- Hinge pin of hand snips; 500,000 a year.
- Measure from the plane where the two blades meet. Each blade is 1.8 mm thick with a 4.0 mm reamed hole.
- Front end: lies on the front blade's outer face and is then moulded into a plastic handle whose surface is 6.25 mm from the datum. Leave at least 1.5 mm of plastic over it. It must not turn, and no resin may reach the thread.
- Rear end: the rear blade turns on the post. Behind it lies a disc spring, 8 x 4.2 x 0.2 mm and 0.45 mm high when free, which must be held at 0.27 mm.
- An M2.5 x 4 screw clamps a 0.8 mm washer with a 2.7 mm hole against the post's end, at 0.4 Nm. Nothing is adjusted afterwards.
- Load: 480 N across the post at the datum plane.
- Dry indoor use, lightly oiled.

The post's length sets the spring, so that is the dimension to control: 1.8 + 1.8 + 0.27 = 3.87 mm under the head, with the end ground. The washer then seats on solid steel, whatever the screw's torque.

I cold-head it from C10C steel and zinc plate it. The shank is 3.92 mm, for 0.08 mm of play in the blades, with a 0.1 mm chamfer to lead it in. The M2.5 thread is 4 mm deep, and the screw uses 3.2 mm of it. It hollows the whole shank, which leaves 7.2 mm² at the datum plane: 480 N makes 67 MPa in shear.

A hexagon 6 mm across flats and 2.4 mm high keeps the post from turning in the plastic; 0.4 Nm puts about 18 MPa on the resin. Its top is 4.2 mm from the datum, with 2 mm of plastic above. The hole is blind, so the head itself shuts the resin out.

The part in FreeCAD (millimetres):

```python
"""Pivot post."""

import math
import FreeCAD as App
import Part
from FreeCAD import Vector

BLADE_T = 1.8
PIVOT_HOLE = 4  # reamed
DISC_H = 0.27
POST_D, POST_L, POST_LEAD = PIVOT_HOLE - 0.08, 2 * BLADE_T + DISC_H, 0.1
POST_AF, POST_HEAD_H = 6, 2.4  # hexagon head, moulded into the upper handle
TAP_DEPTH, TAP_DRILL, DRILL_DEPTH = 4, 2.05, 4.8
SCREW_D = 2.5


def make_pivot_post():
    end = BLADE_T - POST_L
    r = POST_AF / math.cos(math.pi / 6) / 2
    corners = [
        Vector(r * math.cos(i * math.pi / 3), r * math.sin(i * math.pi / 3), BLADE_T)
        for i in range(6)
    ]
    hexagon = Part.Face(Part.makePolygon(corners + [corners[0]]))
    head = hexagon.extrude(Vector(0, 0, POST_HEAD_H))

    lead = Part.makeCone(POST_D / 2 - POST_LEAD, POST_D / 2, POST_LEAD, Vector(0, 0, end))
    post = Part.makeCylinder(POST_D / 2, POST_L - POST_LEAD, Vector(0, 0, end + POST_LEAD))

    # blind thread, so no resin gets in
    thread = Part.makeCylinder(SCREW_D / 2, TAP_DEPTH, Vector(0, 0, end))
    drill = Part.makeCylinder(TAP_DRILL / 2, DRILL_DEPTH, Vector(0, 0, end))
    tip = Part.makeCone(TAP_DRILL / 2, 0, 0.3 * TAP_DRILL, Vector(0, 0, end + DRILL_DEPTH))

    body = head.multiFuse([post, lead])
    return body.cut(thread.multiFuse([drill, tip])).removeSplitter()


result = make_pivot_post()
Part.show(result)
```
